- Anchors a fibre-optic cable in a plug's housing and passes its two fibres unloaded. 600,000 a year.
- Datum: the housing face that takes the pull, on the axis; x runs back along the cable.
- Housing: bore Ø2.5 from x = 0 to 1.9. In front of it, two cheeks 3.44 apart and 0.9 long can stop rotation. The post goes in from the front.
- Cable: jacket Ø2.0 with a 0.3 mm wall, aramid yarn, two coated fibres of 0.25 mm.
- A sleeve clamps the yarn at x = 2.7 to 5.9 and the jacket at x = 6.5 to 8.7.
- Fibres arrive from 10 mm ahead, 2.6 mm either side of the axis. They must bend no tighter than 7.5 mm radius and slide by 1 mm.
- Pull of 60 N on the cable, and some twist.

A clamp needs a hard core, or it would squeeze the fibres. The post is brass, turned from 3.4 mm square bar and nickel plated, so its head is square without milling. The head is 0.9 mm thick, its corners are trimmed to 4.5 mm, and it fits the cheeks. It bears on 6.5 mm², 9 MPa at 60 N.

The stem is 2.4 mm. Three grooves, 0.5 mm wide and 0.125 mm deep, give the yarn edges to hold on. The weakest groove leaves 2.3 mm² of brass, 26 MPa at 60 N.

A tail of 1.55 mm, 2.2 mm long, goes inside the jacket and bears the clamp there. The 0.9 mm bore runs right through, so both fibres stay free to slide. At the front it widens to a 1.3 mm throat and a 2.0 mm mouth, which lets the fibres fan out without a sharp edge.

The part in CadQuery (millimetres):

```python
"""Crimp post. Here x = 0 is the head's front face, 0.9 mm ahead of the brief's datum."""

from math import radians, tan
import cadquery as cq

PLAY = 0.1
BODY_L = 12.1
LEAD_ANGLE = 30
FLANGE_X = BODY_L + PLAY
FLANGE_L = 1.9
HOUSING_X = FLANGE_X + FLANGE_L
HOUSING_L = 16.4
RECESS_L = 0.5
BOSS_X = 14
HEAD_W, HEAD_D, HEAD_L, POST_D = 3.4, 4.5, 0.9, 2.4
POST_MOUTH, THROAT_D, THROAT_L, POST_BORE = 2.0, 1.3, 4.5, 0.9
THROAT_POINT = THROAT_D / 2 / tan(radians(118 / 2))  # the drill's cone
GROOVES, GROOVE_W, GROOVE_D, GROOVE_PITCH = 3, 0.5, 2.15, 1.0
SUPPORT_D, SUPPORT_L, SUPPORT_EDGE = 1.55, 2.2, 0.1
CRIMP_L = 3.2
CRIMP_STEP = 0.6
BOOT_X, BOOT_LIP_L = HOUSING_X + HOUSING_L - RECESS_L + PLAY, 0.6
POST_X = HOUSING_X + BOSS_X - HEAD_L
CRIMP_X = BOOT_X + BOOT_LIP_L + PLAY
SHRINK_X = CRIMP_X + CRIMP_L + CRIMP_STEP
POST_L = SHRINK_X + SUPPORT_L - POST_X
GROOVES_X = [CRIMP_L / 2 + (k - (GROOVES - 1) / 2) * GROOVE_PITCH for k in range(GROOVES)]  # from the crimp sleeve's front


def turned(*points):
    """A round solid from its half section, as (x, diameter)."""
    return (
        cq.Workplane("XY")
        .polyline([(x, d / 2) for x, d in points])
        .close()
        .revolve(360, (0, 0, 0), (1, 0, 0))
    )


def lead_in(x, mouth):
    """The cone that opens a bore to its mouth at x."""
    return turned((x, 0), (x + mouth / 2 / tan(radians(LEAD_ANGLE)), 0), (x, mouth))


# Its square head pulls on the housing's boss, the yarn is pressed into the grooves, and its thin tail goes inside the jacket,
# where it bears the crimp and leaves the fibres free to slide
crimp, step = CRIMP_X - POST_X, POST_L - SUPPORT_L - CRIMP_STEP
grooves = (
    cq.Workplane("XY")
    .pushPoints([(crimp + x, (GROOVE_D + POST_D) / 2) for x in GROOVES_X])
    .rect(GROOVE_W, POST_D)
    .revolve(360, (0, 0, 0), (1, 0, 0))
)
post = (
    cq.Workplane("YZ")
    .rect(HEAD_W, HEAD_W)
    .extrude(HEAD_L)
    .intersect(cq.Workplane("YZ").circle(HEAD_D / 2).extrude(HEAD_L))
    .union(turned((0, 0), (POST_L, 0), (POST_L, SUPPORT_D), (step + CRIMP_STEP, SUPPORT_D), (step, POST_D), (0, POST_D)))
    .faces(">X")
    .edges()
    .chamfer(SUPPORT_EDGE)
    .cut(grooves)
    .cut(cq.Workplane("YZ").circle(POST_BORE / 2).extrude(POST_L))
    .cut(cq.Workplane("YZ").circle(THROAT_D / 2).extrude(THROAT_L))
    .cut(turned((THROAT_L, 0), (THROAT_L + THROAT_POINT, 0), (THROAT_L, THROAT_D)))
    .cut(lead_in(0, POST_MOUTH))
)

result = post
```
